At the trailing end of the mower's deck you can look straight at the blade. Close that view with a wall, please.

Datum: the crankshaft's axis and the deck's underside. The wall's outer face goes 270 mm behind the axis. The side skirts are 535 mm apart inside, reach 72.5 mm down, and join the deck with a 3 mm inside radius. The blade's lowest edge is 60.5 mm down, and its corners sweep a radius of 233 mm. Clippings have to get out underneath, so don't go lower than the skirts.

It must stop stones from a blade with 86 m/s at its tips, and stand a boot at its free edge, say 300 N. Deck and skirts are 2.5 mm steel, and the wall will be welded to them. Wet grass all day. 25 a year.

A plain flat strip does it, welded along the top and both ends. Its foot is level with the skirts, 12 mm below the blade, so no level or rising line leads out from the cutting edge, and the clippings still leave underneath.

The boot sets the thickness. 300 N at the free edge, 72.5 mm below the weld and spread over about 145 mm of width, gives 144 MPa in 2.5 mm sheet. In 2 mm it would be 225 MPa, almost the yield of S235. So I use 2.5 mm, the same as the deck, which also suits the welding. Whether it stops every stone needs a test.

The strip is 534 mm wide, leaving 0.5 mm at each end to slip it in from below. Its corners are rounded to 3 mm to sit in the deck's bends. From the blade's sweep to its inner face there are 34.5 mm.

It is laser-cut, its edges are broken by hand, and it is painted with the deck.

CAD program (OpenSCAD, mm):

```openscad
// Deck baffle. Shuts the blade in at the deck's trailing end, welded to the top and both skirts. Origin: the middle of its foot, on the outer face.

$fn = 96;

EDGE_BREAK = 0.25;  // chamfer on the cut edges that a hand meets, dressed at the bench
MOWER_HALF = 270;
DECK_TOP = 160;
DECK_FOOT = 85;
DECK_T = 2.5;
DECK_BEND = 3;
BAFFLE_GAP = 0.5;

width = 2 * (MOWER_HALF - DECK_T - BAFFLE_GAP);
height = DECK_TOP - DECK_T - DECK_FOOT;

// One rounded corner of the plate: full radius in the middle, less the edge break at both faces
module corner() {
    rotate([-90, 0, 0]) {
        cylinder(h = DECK_T, r = DECK_BEND - EDGE_BREAK);
        translate([0, 0, EDGE_BREAK])
            cylinder(h = DECK_T - 2 * EDGE_BREAK, r = DECK_BEND);
    }
}

module baffle() {
    hull()
        for (x = [-width / 2 + DECK_BEND, width / 2 - DECK_BEND],
             z = [DECK_BEND, height - DECK_BEND])
            translate([x, 0, z])
                corner();
}

baffle();
```
